The preload of a robot's shoulder bearings depends on how deep two flanged pins sit in their steel ears. Your part fills the gap between flange and ear and sets that depth. The gap is nominally 1 mm. It is measured on each machine, and can differ by up to 0.45 mm either way.

From the pin's axis: the pin's body is 64 mm, its flange 95 mm. Four M6 screws pass through the flange on a 79 mm circle at 45°, 135°, 225° and 315°, and clamp with about 9 kN each. Two M6 jacking screws in the flange, on the same circle at 0° and 180°, must still reach the ear.

Fitters must be able to change the part with the pin still in its bearing, the flange only eased off. Solvent vapour is present. We build 20 machines a year.

A closed ring could only go on with the pin pulled out, so the shim is made in halves that slide in from the sides.

Each half is laser-cut from 1.5 mm stainless 420, and ground to the measured gap, less 0.02 mm for the preload; it is drawn at the nominal 1 mm. The blank covers the widest gap, 1.45 mm. This steel resists rust and is magnetic, so it can lie on a magnetic chuck for grinding. The two halves of a pair are ground together, so that the flange sits square.

The ring runs from 65 to 94 mm, just clear of the pin's body and inside the flange's rim. Each half stops 4 mm short of the centre line. That leaves an 8 mm gap on both sides for the M6 jacking screws. Two 6.6 mm holes pass the clamping screws.

The pressure is low: 18 kN on about 1,630 mm² is 11 MPa.

CAD program (OpenSCAD, mm):

```openscad
// Pin shim.

$fn = 256;

HALF_SHIM = 1;
CLEAR = 6.6;
EAR_BORE = 64;
PIN_FLANGE = 95;
PIN_CIRCLE = 79;

bore = EAR_BORE;
d = PIN_FLANGE;

linear_extrude(HALF_SHIM)
    difference() {
        circle(d = d - 1);
        circle(d = bore + 1);
        translate([-d, -d]) square([2 * d, d + 4]);
        for (angle = [45, 135])
            rotate(angle) translate([PIN_CIRCLE / 2, 0]) circle(d = CLEAR);
    }
```
